This strip closes the rear of a tray-shaped lid and holds its hinges. The side strips run on past it to the rear, so it has to fit between them: their inner faces are at x = ±120 mm and they are 5 mm thick. Each has a through opening 5.25 mm wide and 6.25 mm high, centred 7.5 mm from the lid panel, which is the datum edge. The 3 mm panel has openings of 12.25 x 5.25 mm at x = ±70. At the front of the lid, the strip's rounded ends stand 2.5 mm outside the side strips, and the rear should echo that. Two hinges 25 mm long sit at x = ±70, pins 15.25 mm from the panel in the plane of the outer face, knuckles 2.8 mm across. Each has two 2 mm screws, 4.2 mm deep, 7 mm from the pin and 16 mm apart. With the lid pushed back, the pins pull with 87 N in all, nearly along the outer face. The free edge is 15 mm from the panel. Dark wood look, edges too; 2,000 a year.

Since the side strips cannot stop at this piece, the joint is turned round: the back rim brings the tabs. Its body is 240 x 15 mm, and a tab 6 mm high at each end passes through the side strip and stands out 2.5 mm with rounded corners, like the ends at the front.

It is laser-cut from 5 mm MDF with decor on both faces, which darkens the edges and leaves 0.8 mm of board over the screw points.

- **Knuckle notches:** 27 mm long and 1.5 mm deep, for knuckles that dip 1.15 mm into the free edge.
- **Pilots:** four, 1.4 mm across and 3.8 mm deep, drilled 8.25 mm from the panel. The pull runs mostly across the screws, about 87 / 4 = 22 N each, or 2.6 MPa on the board.
- **Panel tabs:** two, 12 mm wide and 2.8 mm long, ending just below the panel's top.

CAD program (FreeCAD, mm):

```python
"""Back rim."""

from math import radians, tan

import FreeCAD as App
import Part
from FreeCAD import Vector

LENGTH = 250
WALL = 5
RIM_H = 15
PROUD, WALL_R = 2.5, 2.5            # the tabs' rounded ends stand out past the side rims
RIM_TAB = 6
FOOT, FOOT_H = 12, 2.8              # tabs into the panels, short enough for thin board
LONG_PITCH = 140
PILOT_D, PILOT_DEPTH, DRILL_POINT = 1.4, 3.8, 118
GAP = 0.5                           # between lid and base at the hinge line
HINGE_X = 70
LEAF_PITCH = 16
LEAF_HOLE_AT = 7
RELIEF_L, RELIEF_H = 27, 1.5        # notches for the knuckles
HINGE_SCREWS = [x + s * LEAF_PITCH / 2 for x in (-HINGE_X, HINGE_X) for s in (-1, 1)]


def hinge_pilots(height):
    return [(x, height + GAP / 2 - LEAF_HOLE_AT) for x in HINGE_SCREWS]


def feet(pitch):
    return [
        Part.makeBox(FOOT, 2 * FOOT_H, WALL, Vector(x - FOOT / 2, -FOOT_H, 0))
        for x in (-pitch / 2, pitch / 2)
    ]


def long_wall(strip, height, pilots):
    """A strip with two tabs for its panel and blind pilot holes in its outer face."""
    reliefs = [
        Part.makeBox(RELIEF_L, 2 * RELIEF_H, WALL, Vector(x - RELIEF_L / 2, height - RELIEF_H, 0))
        for x in (-HINGE_X, HINGE_X)
    ]
    wall = strip.fuse(feet(LONG_PITCH)).removeSplitter().cut(reliefs)

    point = PILOT_D / 2 / tan(radians(DRILL_POINT / 2))
    tip = Part.makeCone(0, PILOT_D / 2, point, Vector(0, 0, WALL - PILOT_DEPTH - point))
    shank = Part.makeCylinder(PILOT_D / 2, PILOT_DEPTH, Vector(0, 0, WALL - PILOT_DEPTH))
    drill = tip.fuse(shank)
    for x, y in pilots:
        wall = wall.cut(drill.translated(Vector(x, y, 0)))
    return wall


# lies between the side rims, with a tab through each
tabs = Part.makeBox(
    LENGTH + 2 * PROUD, RIM_TAB, WALL,
    Vector(-LENGTH / 2 - PROUD, RIM_H / 2 - RIM_TAB / 2, 0),
)
upright = [e for e in tabs.Edges if abs(e.tangentAt(e.FirstParameter).z) > 0.9]
tabs = tabs.makeFillet(WALL_R, upright)
strip = Part.makeBox(LENGTH - 2 * WALL, RIM_H, WALL, Vector(-LENGTH / 2 + WALL, 0, 0))
strip = strip.fuse(tabs)

result = long_wall(strip, RIM_H, hinge_pilots(RIM_H))
Part.show(result)
```
